The robot speaks through a loudspeaker in each ear. This part covers the speaker: the voice must get out, and children's fingers and forks must stay off the cone.

Datum: the centre of the ear's outer face.
- Ear: a flat round face, 74 mm in diameter, with a 35 mm sound opening in the middle.
- Three M3 screws on a 58 mm circle, evenly spaced, one of them at the top. They pass through this part and the ear into the head's frame. Their heads are 5.7 mm across.
- It is visible, within reach of guests, and wiped with wet cloths.
- 200 a year.

Thin stainless sheet suits a part that is seen, touched and wiped: it needs no paint, and 1 mm is stiff enough across a 35 mm opening.

The disc is 68 mm in diameter. That takes in the three screw heads with 2 mm beyond them and leaves a 3 mm border on the ear's flat face. The screws that hold the ear hold the grille as well, so it needs no fixing of its own.

For the sound there are 217 holes of 1 mm: one in the middle and eight rings of 6, 12 and so on up to 48 around it, 2 mm apart. They all lie within the sound opening and open 170 mm², over a sixth of it, which is enough for a voice, and leave at least 1 mm of metal between holes. The forks set their size: a prong is about 2 mm wide near its tip, so it would pass a 3 mm hole with 1 mm to spare, but it can't enter one of 1 mm, and nor can a finger.

A laser cuts the outline and all the holes, and tumbling takes off the burrs that a cloth or a finger would find.

The model, in CadQuery:

```python
"""Ear grille."""

import math
import cadquery as cq

CLEAR = {3: 3.4, 4: 4.5, 5: 5.5, 6: 6.6, 8: 9}
EAR_PCD = 58
GRILLE_D, GRILLE_T, GRILLE_HOLE_D, GRILLE_RINGS = 68, 1, 1, [(0, 1), *[(2 * k, 6 * k) for k in range(1, 9)]]  # the holes keep out a fork's prong, about 2 wide


def sin(degrees):
    return math.sin(math.radians(degrees))


def cos(degrees):
    return math.cos(math.radians(degrees))


def polar(radius, degrees):
    return radius * cos(degrees), radius * sin(degrees)


EAR_HOLES = [polar(EAR_PCD / 2, 90 + 120 * k) for k in range(3)]
outline = cq.Workplane("XY").circle(GRILLE_D / 2)
thickness = GRILLE_T
holes = [(CLEAR[3], EAR_HOLES), (GRILLE_HOLE_D, [polar(r, k * 360 / n) for r, n in GRILLE_RINGS for k in range(n)])]

part = outline
for d, places in holes:
    part = part.pushPoints(places).circle(d / 2)

result = part.extrude(thickness)
```
